This is the standing foot of a 10 kg robot arm, 400 a year, for IP54; heights are from the floor and radii from the vertical joint axis. It takes four M12 floor bolts on a 230 mm square, and carries the joint's reducer by a downward face at 50 mm (110 mm spigot, 3 mm long, fourteen M5 threads on a 100 mm circle, 5 mm dowel), which brings 395 N m of torque and 490 N m of tilt, while a 22 mm cable tube comes down the centre and a 132 × 120 mm connector panel stands 117 mm behind the axis, centred at 82 mm. Above 65 mm a 142 mm body turns inside (up to 196 mm above 105 mm), under a 222 mm disc at 160 mm that needs a face seal, and a 12 mm stop pin at radius 84 mm, reaching down to 71 mm and pointing to the panel at zero, must be caught just past ±170° against up to 7.5 kN.

The part joins a sunk reducer seat, a sealed drum and a panel box, so I cast it in A356 round one sand core and mill only the faces that mate. The foot is 260 mm square on four corner pads; 490 N m over the 230 mm pitch puts about 2.1 kN on a pair of bolts.

A 10 mm deck lies under the reducer, with the 110 mm recess on top. Its screws go in from below through a 144 mm hatch. Seven 5 mm ribs stiffen the deck, five of them reaching the 5 mm drum wall, and a 60 × 20 mm window lets the cables out toward the panel.

The stop dog is 14 mm wide. With a 12 mm pin it meets at 180° − (7 + 6)/84 rad = 171°. It starts at radius 75 mm, 4 mm clear of the turning body, and stands on a rib, with gussets and a shelf that spread the blow along the drum. The rim has a 212 mm seat for the face seal.

The part in CadQuery (millimetres):

```python
"""Base."""

import math
import cadquery as cq

DRAFT, STOCK, LEAD_IN = 1, 2.5, 0.5
FOOT, FOOT_TOP, FOOT_CORNER, FOOT_PAD, FOOT_RELIEF = 260, 18, 12, 70, 7
FLOOR_BOLT_PITCH, FLOOR_BOLT_HOLE, FLOOR_DOWEL_OFFSET, FLOOR_DOWEL = 230, 13.5, 80, 8  # ISO 273 holes for M12
DRUM_D, DRUM_TOP, DRUM_WALL = 222, 157, 5
RIM_BORE = 205
RIM_SEAL_D = 212
RIM_SEAL_DEPTH = 4
FLOOR_BOSS_D, FLOOR_BOSS_HEIGHT = 26, 2
DECK_D, DECK_FACE_D, DECK_FLOOR, HATCH_D, HATCH_LAND_D, HATCH_Z, HATCH_PCD = 122, 116, 16, 144, 182, 6, 167
BOX_WIDTH, BOX_FACE, BOX_TOP, BOX_CORNER = 146, 117, 145, 20
WINDOW, WINDOW_CORNER, BOX_FRAME = (96, 96), 8, 14
PANEL_Z = 82
PANEL_PITCH = (118, 100)
FOAM_RECESS = 2
FOAM_WIDTH = 6
J1_SEAT_Z = 105
DECK_SCREW_RADIUS = 30
DOG_WIDTH, DOG_RADIUS, DOG_TOP, DOG_ROUND, DOG_GUSSET = 14, 75, 86, 3, (93, 30)
SHELF_TOP, SHELF_T, SHELF_FILLET = 68, 6, 2
RIB_ANGLES, RIB_T, RIB_TOP, CABLE_WINDOW, CABLE_WINDOW_Y, CABLE_WINDOW_Z = (0, 60, 120, 180, 240, 270, 300), 5, 66, (60, 20), 56, 27
ZERO_NOTCH, ZERO_NOTCH_LENGTH, ZERO_RADIUS = 3, 4, 108.5
REDUCER_PILOT = 3
DOWEL_GRIP = 0.03
HAT_COVER_T = 5
BASE_THREAD = 9.5
PITCH = {3: 0.5, 4: 0.7, 5: 0.8, 6: 1, 8: 1.25}
TAP_DRILL = {3: 2.5, 4: 3.3, 5: 4.2, 6: 5, 8: 6.8}
CLEARANCE = {3: 3.4, 4: 4.5, 5: 5.5, 6: 6.6, 8: 9}

# The J1 drive: motor housing, reducer length and output ring, thickness under the output screws, dowel and cable tube
ADAPTER_T, REDUCER_LENGTH, OUTPUT_D, WEB, OUTPUT_DOWEL, TUBE_D = 8, 42 + HAT_COVER_T, 110, 10, 5, 22
OUTPUT_M, OUTPUT_COUNT, OUTPUT_PCD, OUTPUT_FIRST, OUTPUT_LEFT_OUT = 5, 16, 100, 123.75, 2
OUTPUT_Z = J1_SEAT_Z - ADAPTER_T - REDUCER_LENGTH


def tan(degrees):
    return math.tan(math.radians(degrees))


def polar(radius, degrees):
    return radius * math.cos(math.radians(degrees)), radius * math.sin(math.radians(degrees))


def circle_of(count, pcd, first=0):
    return [polar(pcd / 2, first + 360 * k / count) for k in range(count)]


def corners(width, height):
    return [(x * width / 2, y * height / 2) for x, y in ((1, 1), (-1, 1), (-1, -1), (1, -1))]


WEB_BACK = cq.Plane((0, 0, OUTPUT_Z - WEB), (-1, 0, 0), (0, 0, -1))
PANEL_FACE = cq.Plane((0, BOX_FACE, PANEL_Z), (-1, 0, 0), (0, 1, 0))
HATCH_FACE = cq.Plane((0, 0, HATCH_Z), (1, 0, 0), (0, 0, -1))
FLOOR_BOLTS = corners(FLOOR_BOLT_PITCH, FLOOR_BOLT_PITCH)
FLOOR_DOWELS = circle_of(4, 2 * math.hypot(FLOOR_DOWEL_OFFSET, FLOOR_BOLT_PITCH / 2), math.degrees(math.atan2(FLOOR_BOLT_PITCH / 2, FLOOR_DOWEL_OFFSET)))
HATCH_SCREWS = circle_of(6, HATCH_PCD)
PANEL_SCREWS = corners(*PANEL_PITCH) + circle_of(2, PANEL_PITCH[0])
OUTPUT_SCREWS = circle_of(OUTPUT_COUNT, OUTPUT_PCD, OUTPUT_FIRST)[:OUTPUT_COUNT - OUTPUT_LEFT_OUT]
OUTPUT_DOWEL_SPOT = polar(OUTPUT_PCD / 2, OUTPUT_FIRST - (OUTPUT_LEFT_OUT + 1) * 180 / OUTPUT_COUNT)
EARTH_SCREW = (DECK_SCREW_RADIUS, 0)
CENTRE = [(0, 0)]


def outline(points):
    """A closed sketch through the points; a third number rounds that corner."""
    sketch = cq.Sketch().polygon([p[:2] for p in points + points[:1]])
    for x, y, *radius in points:
        if radius:
            sketch = sketch.vertices(cq.selectors.NearestToPointSelector((x, y, 0))).fillet(radius[0]).reset()
    return sketch


def turn(points):
    """Revolves a half section (radius, height) about the z axis."""
    return cq.Workplane("XZ").placeSketch(outline(points)).revolve(360, (0, 0, 0), (0, 1, 0))


def disc(d, low, high):
    return cq.Workplane("XY", origin=(0, 0, low)).circle(d / 2).extrude(high - low)


def bores(plane, spots, d, depth):
    """Holes that go in from the plane, against its normal."""
    return cq.Workplane(plane).pushPoints(spots).circle(d / 2).extrude(-depth)


def pilot_depth(m, depth):
    return depth + 3 * PITCH[m]


def tapped(plane, spots, m, depth):
    return bores(plane, spots, m, depth).union(bores(plane, spots, TAP_DRILL[m], pilot_depth(m, depth)))


def opening(size, corner, grow=0):
    return cq.Sketch().rect(size[0] + 2 * grow, size[1] + 2 * grow).vertices().fillet(corner + grow).reset()


def drum_radius(z):
    return DRUM_D / 2 + ((FOOT_TOP + DRUM_TOP) / 2 - z) * tan(DRAFT)  # draft on the drum


def box_outline(inset=0, bottom=FOOT_TOP):
    half, lean, corner = BOX_WIDTH / 2 - inset, (BOX_TOP - FOOT_TOP) * tan(DRAFT) / 2, BOX_CORNER - inset
    return [(-half - lean, bottom), (half + lean, bottom), (half - lean, BOX_TOP - inset, corner), (lean - half, BOX_TOP - inset, corner)]


def foot_pads():
    return (
        opening((FOOT - 0.4, FOOT - 0.4), FOOT_CORNER - 0.2)
        .rect(FOOT - 2 * FOOT_PAD, 2 * FOOT, mode="s")
        .rect(2 * FOOT, FOOT - 2 * FOOT_PAD, mode="s")
        .circle(HATCH_LAND_D / 2 + 14, mode="s")
    )


def base_body():
    foot = (
        cq.Workplane(cq.Plane((0, 0, FOOT_TOP), (1, 0, 0), (0, 0, -1)))
        .placeSketch(opening((FOOT, FOOT), FOOT_CORNER))
        .extrude(FOOT_TOP - FOOT_RELIEF, taper=DRAFT)
    )
    pads = (
        cq.Workplane(cq.Plane((0, 0, FOOT_RELIEF), (1, 0, 0), (0, 0, -1)))
        .placeSketch(foot_pads())
        .extrude(FOOT_RELIEF, taper=DRAFT)
    )
    root = drum_radius(FOOT_TOP)
    drum = turn([(0, HATCH_Z), (HATCH_LAND_D / 2, HATCH_Z), (HATCH_LAND_D / 2 + 2, FOOT_RELIEF + 1), (root + 6, FOOT_RELIEF + 1), (root + 6, FOOT_TOP), (root, FOOT_TOP, 3), (drum_radius(DRUM_TOP), DRUM_TOP), (0, DRUM_TOP)])
    box = cq.Workplane("XZ").placeSketch(outline(box_outline())).extrude(-BOX_FACE)
    bosses = (
        cq.Workplane("XY", origin=(0, 0, FOOT_TOP))
        .pushPoints(FLOOR_BOLTS)
        .circle(FLOOR_BOSS_D / 2)
        .extrude(FLOOR_BOSS_HEIGHT, taper=10 * DRAFT)
    )
    return foot.union(pads).union(drum).union(box).union(bosses)


def base_dog():
    """Meets the shoulder's stop pin. It stands on a rib, and gussets and a shelf spread its load along the drum's wall"""
    half, wall, (gusset, spread) = DOG_WIDTH / 2, DRUM_D / 2, DOG_GUSSET
    shelf = cq.Workplane("XY", origin=(0, -(wall + DOG_RADIUS) / 2, SHELF_TOP - SHELF_T / 2)).box(DRUM_D, wall - DOG_RADIUS, SHELF_T)
    plan = [(half, -DOG_RADIUS), (half, -gusset, 6), (spread, 3 - wall), (spread, -wall)]
    plan += [(-x, *rest) for x, *rest in plan[::-1]]
    dog = shelf.union(cq.Workplane("XY", origin=(0, 0, SHELF_TOP)).placeSketch(outline(plan)).extrude(DOG_TOP - SHELF_TOP))

    def flank(edge, z):
        c = edge.Center()
        return abs(c.z - z) < 1e-4 and 1 < abs(c.x) < spread - 1 and 3 - wall < c.y < -DOG_RADIUS - 1

    for z, radius in ((DOG_TOP, DOG_ROUND), (SHELF_TOP, SHELF_FILLET)):
        dog = dog.newObject([e for e in dog.edges().vals() if flank(e, z)]).fillet(radius)
    under = SHELF_TOP - SHELF_T
    haunch = [(RIB_T / 2, under - 25), (half, under), (-half, under), (-RIB_T / 2, under - 25)]
    return dog.union(cq.Workplane("XZ", origin=(0, -DOG_RADIUS, 0)).placeSketch(outline(haunch)).extrude(wall - DOG_RADIUS))


def base_room():
    """The inside of the base"""
    face, rim = OUTPUT_Z, RIM_BORE / 2
    under, boss = face - WEB - STOCK, face + REDUCER_PILOT + 2
    room = turn([(0, boss), (DECK_D / 2, boss), (DECK_D / 2 + 1, face - 1, 3), (DECK_D / 2 + 7, face - 3, 5), (HATCH_D / 2 + 16, DECK_FLOOR, 6), (drum_radius(DECK_FLOOR) - DRUM_WALL, DECK_FLOOR, 4),
                 (drum_radius(DRUM_TOP - 20) - DRUM_WALL, DRUM_TOP - 20, 6), (rim, DRUM_TOP - 10, 6), (rim, DRUM_TOP), (0, DRUM_TOP)])
    rib = (
        cq.Workplane("XZ")
        .placeSketch(outline([(DECK_D / 2, DECK_FLOOR), (DRUM_D / 2, DECK_FLOOR), (DRUM_D / 2, RIB_TOP), (DECK_D / 2, face - 4)]))
        .extrude(RIB_T / 2, both=True)
    )
    for angle in RIB_ANGLES:
        room = room.cut(rib.rotate((0, 0, 0), (0, 0, 1), angle))
    box = cq.Workplane("XZ", origin=(0, 85, 0)).placeSketch(outline(box_outline(DRUM_WALL, DECK_FLOOR + 2))).extrude(-(BOX_FACE - BOX_FRAME - 85))
    window = cq.Workplane(PANEL_FACE).placeSketch(opening(WINDOW, WINDOW_CORNER)).extrude(-BOX_FRAME - 1)
    hatch = turn([(0, HATCH_Z), (HATCH_D / 2, HATCH_Z), (HATCH_D / 2, DECK_FLOOR + 2, 6), (DECK_FACE_D / 2 + 3, under, 3), (0, under)])
    cable_window = cq.Workplane("XZ", origin=(0, CABLE_WINDOW_Y, CABLE_WINDOW_Z)).placeSketch(opening(CABLE_WINDOW, 8)).extrude(-40)
    return (
        room.union(box)
        .union(window)
        .union(hatch)
        .union(cable_window)
        .union(disc(TUBE_D - 4, under - 1, boss + 1))
        .cut(base_dog())
    )


base = base_body().cut(base_room())
base = base.cut(turn([(0, DRUM_TOP - RIM_SEAL_DEPTH), (RIM_SEAL_D / 2, DRUM_TOP - RIM_SEAL_DEPTH), (RIM_SEAL_D / 2, DRUM_TOP - LEAD_IN), (RIM_SEAL_D / 2 + LEAD_IN, DRUM_TOP), (0, DRUM_TOP)]))
base = base.cut(disc(DECK_D + 8, OUTPUT_Z + REDUCER_PILOT, OUTPUT_Z + REDUCER_PILOT + 3))
base = base.cut(disc(DECK_FACE_D, OUTPUT_Z - WEB - STOCK - 1, OUTPUT_Z - WEB))

# Where the base bolts onto the reducer's output: pilot recess, bolt holes, dowel hole and cable hole
pilot, pilot_top = OUTPUT_D / 2, OUTPUT_Z + REDUCER_PILOT
base = base.cut(turn([(0, OUTPUT_Z), (pilot, OUTPUT_Z), (pilot, pilot_top - LEAD_IN), (pilot + LEAD_IN, pilot_top), (0, pilot_top)]))
base = base.cut(bores(WEB_BACK, OUTPUT_SCREWS, CLEARANCE[OUTPUT_M], WEB))
base = base.cut(bores(WEB_BACK, [OUTPUT_DOWEL_SPOT], OUTPUT_DOWEL - DOWEL_GRIP, WEB))
base = base.cut(bores(WEB_BACK, CENTRE, TUBE_D + 1, WEB))
base = base.cut(bores(WEB_BACK, [EARTH_SCREW], 4, WEB))

base = base.cut(bores(cq.Plane((0, 0, FOOT_TOP + FLOOR_BOSS_HEIGHT)), FLOOR_BOLTS, FLOOR_BOLT_HOLE, FOOT_TOP + FLOOR_BOSS_HEIGHT))
base = base.cut(bores(cq.Plane((0, 0, FOOT_TOP)), FLOOR_DOWELS, FLOOR_DOWEL, FOOT_TOP))
base = base.cut(bores(HATCH_FACE, CENTRE, HATCH_D + 2 * FOAM_WIDTH, FOAM_RECESS))
base = base.cut(tapped(HATCH_FACE, HATCH_SCREWS, 4, BASE_THREAD))
base = base.cut(cq.Workplane(PANEL_FACE).placeSketch(opening(WINDOW, WINDOW_CORNER, FOAM_WIDTH)).extrude(-FOAM_RECESS))
base = base.cut(tapped(PANEL_FACE, PANEL_SCREWS, 4, BASE_THREAD))
base = base.cut(
    cq.Workplane("XY", origin=(-ZERO_RADIUS - ZERO_NOTCH, 0, DRUM_TOP))
    .slot2D(2 * ZERO_NOTCH, ZERO_NOTCH)
    .extrude(-ZERO_NOTCH_LENGTH)
)

result = base
```
